A robot's bag gripper has two parallel beams that carry its jaws. Design the beam, the same for both sides; 400 a year.

y runs along the beam from its middle.
- On top it is bolted to a 40 wide riser with M8 screws at y ±62 and ±86. Two 8 mm dowels at y ±40 stand 3.4 into the beam and hold it in line.
- Underneath hang two jaw plates, each with two M8 screws 70 apart, centred at y ±140. They must slide outward by up to 200, for other bags.
- The presser's frame hangs underneath on M8 screws at y ±18. It also passes 30 from the beam's centreline.
- On the outer side, valves hang on M8 screws: at y 84 and 216, 20 below the top, and at y -45, 60 below the top.
- Each jaw pulls down on each beam with up to 550 N.
- The gripper's weight comes off the robot's payload.

Jaw plates that slide, and screws on three sides, call for slots rather than holes. A slotted aluminium profile of 40 x 80 has them ready-made: one in each narrow side and two in each wide side. The beam is then only sawn to length.

It stands on its narrow side. The slots of the wide side are then 20 and 60 below the top, where the valves go. The slots are 8.2 wide, so the 8 mm dowels fit the top one and line the beam up.

Strength hardly matters. With a jaw at its widest, 550 N acts 254 mm beyond the last riser screw. That is 140 N m on a section of roughly 26,000 mm³, about 5 MPa.

The length is 870. The outer jaw screw then stands at 375, with 60 mm of beam beyond it for the plate to bear on. A closed hollow through the middle saves weight.

CAD program (CadQuery, mm):

```python
"""Claw beam. Here z runs along the beam from its middle (the brief's y), and y points up from mid-height."""

import cadquery as cq

BEAM_L = 870
SLOT = [(-4.1, 0), (-4.1, 4.3), (-10, 4.3), (-10, 7), (-4.8, 12.2), (4.8, 12.2), (10, 7), (10, 4.3), (4.1, 4.3), (4.1, 0)]  # slot 8 of the 40 series
HALF_BEAM = [(-18, -40), *((u, v - 40) for u, v in SLOT), (18, -40), (20, -38), *((20 - v, c + u) for c in (-20, 20) for u, v in SLOT), (20, 38)]
BEAM_OUTLINE = HALF_BEAM + [(-x, -y) for x, y in HALF_BEAM]
BEAM_VOID = [(-16, -6), (-9, -6), (-4, -12), (4, -12), (9, -6), (16, -6), (16, 6), (9, 6), (4, 12), (-4, 12), (-9, 6), (-16, 6)]

beam = (
    cq.Workplane("XY", origin=(0, 0, -BEAM_L / 2))
    .polyline(BEAM_OUTLINE).close()
    .polyline(BEAM_VOID).close()
    .extrude(BEAM_L)
)

result = beam
```
